When a patient pedals against the motor, two resistors turn the work into heat, about 54 W in long use. Design the body that carries them and gives this heat to the air leaving the trainer's base cylinder.

From the cylinder's axis, the end plate has two 37 mm vents, 37 mm above and below, and two 4.5 mm holes 22 mm below and 30 mm to either side. The motor's narrow end, 44 mm across and on the axis, is 71 mm from the plate; its full body begins 20 mm further in. The body goes in through a 108 mm bore and must not heat the cylinder's skin.

Each resistor has a foot of 49 × 47.5 mm, stands 26 mm high and takes two M3 screws on a diagonal, 29 × 37 mm apart. A cut-out thermostat has an M4 stud and is 12 mm high. We build 150 trainers a year.

The air leaves through two vents, so the fins belong in front of them and the resistors between. The section is an 8 mm web with a resistor on each face, seven 1.5 mm fins toward its ends and one 3 mm fin that carries two 9 mm square bosses. The bosses hold M4 threads for the end plate's screws. Spacers of 8 mm keep the sink off the plate.

All fins end within 53 mm of the axis, so the sink passes the 108 mm bore without touching. At 55 mm long it ends 8 mm short of the motor, and has about 0.06 m² of surface. The thermostat stands on its inner end, below the motor's narrow end. I estimate 76 °C at 54 W, still to be tested.

The shape is constant along its length, so it is extruded in 6063-T6, sawn, tapped and anodised black. A year's need is under 10 m, so one order of profile lasts for years.

The model, in CadQuery:

```python
"""Heat sink. The origin is on the cylinder's axis, at the sink's outer end, 8 mm inside the end plate; x points up and z out toward the plate.
It passes the 108 mm bore, and touches no skin: two stainless spacers carry it."""

import math
import cadquery as cq

SIDES = (-1, 1)
PITCH = {3: 0.5, 4: 0.7, 5: 0.8, 6: 1, 8: 1.25, 10: 1.5}
TRAY_RISE = 6
TRAY_SCREW = (30, 16)
CARRIER_HOLES = [(-TRAY_SCREW[1] - TRAY_RISE, s * TRAY_SCREW[0]) for s in SIDES]  # in the end plates
SINK_R = 52
SINK_L = 55
SINK_WEB = 8
SINK_FIN_T = 1.5
SINK_BOSS = 9
SINK_FINS = (-47.5, -42, -36.5, -31, 36.5, 42, 47.5)
RESISTOR_UP = 9
THERMOSTAT_UP = -36.5
RESISTOR_HOLES = [(-14.5, -18.5), (14.5, 18.5)]


def blind_thread(d, depth):
    """A tapped blind hole from z = 0 down: the thread, the drill's run-on and its point."""
    core, floor = round(d - PITCH[d], 1) / 2, depth + 3 * PITCH[d]
    return (
        cq.Workplane("XZ")
        .polyline([(0, 0), (d / 2, 0), (d / 2, -depth), (core, -depth), (core, -floor), (0, -floor - 0.6 * core)])
        .close()
        .revolve(360, (0, 0, 0), (0, 1, 0))
    )


def sink_section():
    """A web for the resistors, with fins in front of both vents; the thick one carries the screw bosses."""
    sketch = cq.Sketch().rect(2 * SINK_FINS[-1], SINK_WEB)
    for x, t in (*[(x, SINK_FIN_T) for x in SINK_FINS], (CARRIER_HOLES[0][0], 2 * SINK_FIN_T)):
        sketch = sketch.push([(x, 0)]).rect(t, 2 * math.floor(math.sqrt(SINK_R ** 2 - x ** 2))).reset()
    return sketch.push(CARRIER_HOLES).rect(SINK_BOSS, SINK_BOSS).reset().clean()


resistor_holes = (
    cq.Workplane("XZ", origin=(RESISTOR_UP, 0, -SINK_L / 2))
    .pushPoints([(s * v, u) for s in SIDES for u, v in RESISTOR_HOLES])
    .circle(3 / 2)
    .extrude(SINK_WEB, both=True)
)

p = cq.Workplane("XY").placeSketch(sink_section()).extrude(-SINK_L).cut(resistor_holes)
for x, y in CARRIER_HOLES:
    p = p.cut(blind_thread(4, 9).translate((x, y, 0)))
p = p.cut(blind_thread(4, 9).rotate((0, 0, 0), (1, 0, 0), 180).translate((THERMOSTAT_UP, 0, -SINK_L)))

result = p
```
